Please design the motor end of a sealed underwater camera barrel. Two go in each rover, 40 a year, for 1.5 MPa of sea water.

Datum: the shoulder of the clear window that screws into it; depths run back from there.

- Window: a land 69.6 mm across and 6 mm long, with an O-ring for a 70 mm bore. Then an M66 × 1.5 male thread from 9 to 17 mm, where the window ends.
- Motor bulkhead: a flange 63.5 mm across, from 17 to 20 mm, and a 53.9 mm pilot behind it. The window's end must clamp this flange. A 2 mm pin on a 29.5 mm radius sets its angle and needs 3.5 mm of hold.
- The motor is 20 mm across. With its wiring it reaches back to 63.75 mm.
- The lead enters on the axis through an M10 × 1 gland with a 7 mm stem.
- Outside, clamps and a socket grip a 76 mm barrel.

Seal bore, thread and bulkhead seat must be concentric, so the cup is turned from 6061 bar in one piece.

The mouth has a 70 mm seal land, then the M66 × 1.5 thread and a relief. At 20 mm a step to the 54 mm bore seats the bulkhead. The rim stops 0.2 mm short of the window's shoulder. So the window tightens on the bulkhead's flange first and clamps it without play. A reamed 2 mm hole in the step, 3.5 mm deep, holds the pin that fixes the camera's zero angle.

The bore runs to 65 mm, 1.25 mm past the wiring. The 7 mm floor gives the gland's thread its full length and puts the cup's outer face at 72 mm. Under pressure the floor bears about 0.75 × 1.5 × 27² / 7² = 17 MPa, roughly double at the gland's hole, which is low for 6061. The thinnest wall, at the seal land, is 3 mm.

The model, in CadQuery:

```python
"""Camera cup. Its rim stops short of the window's shoulder, so that the window clamps the bulkhead."""

import cadquery as cq

END_PLAY = 0.2
GLAND_D = 10
CAM_D = 76
CUP_L = 72
CUP_FLOOR = 7
CAM_BORE = 54
CAM_SEAL = 70
CAM_LAND = 6
CAM_THREAD = 66
CAM_SEAT = 20
CAM_RELIEF = 3
DATUM_D = 2
DATUM_L = 6
DATUM_R = 29.5


def section(*rows):
    """Half the section of a turned piece, through (diameter, z) rows, for revolving about z."""
    return cq.Workplane("XZ").polyline([(d / 2, z) for d, z in rows]).close()


CAM_MOUTH = [
    (CAM_SEAL, -CAM_LAND - 0.5), (CAM_THREAD, -CAM_LAND - 0.5),
    (CAM_THREAD, CAM_RELIEF - CAM_SEAT), (CAM_THREAD + 0.6, CAM_RELIEF - CAM_SEAT), (CAM_THREAD + 0.6, -CAM_SEAT),
]


def camera_mouth(z):
    """The chamfered rim, then the seal land, thread and relief down to the seat."""
    return [
        (CAM_D, z - 0.3), (CAM_D - 2 * 0.3, z),
        (CAM_SEAL + 2 * 0.8, z), (CAM_SEAL, z - 0.8),
        *CAM_MOUTH,
    ]


cup = (
    section(
        (0, -CUP_L), (CAM_D, -CUP_L), *camera_mouth(-END_PLAY),
        (CAM_BORE + 2 * 0.3, -CAM_SEAT), (CAM_BORE, -CAM_SEAT - 0.3),
        (CAM_BORE, CUP_FLOOR - CUP_L), (0, CUP_FLOOR - CUP_L),
    )
    .revolve(360, (0, 0, 0), (0, 1, 0))
    .faces("<Z").edges().fillet(2)
)

# gland hole through the floor
gland_hole = cq.Workplane("XY", origin=(0, 0, -CUP_L)).circle(GLAND_D / 2).extrude(CUP_FLOOR)

# its pin clocks the bulkhead, and so the encoder's zero
ream_depth = DATUM_L - 2.5
drill_d = DATUM_D - 0.2
drill_depth = ream_depth + 1
datum_hole = (
    cq.Workplane("XZ", origin=(0, DATUM_R, -CAM_SEAT))
    .polyline([
        (0, 0), (DATUM_D / 2, 0), (DATUM_D / 2, -ream_depth),
        (drill_d / 2, -ream_depth), (drill_d / 2, -drill_depth),
        (0, -drill_depth - 0.3 * drill_d),
    ])
    .close()
    .revolve(360, (0, 0, 0), (0, 1, 0))
)

result = cup.cut(gland_hole).cut(datum_hole)
```
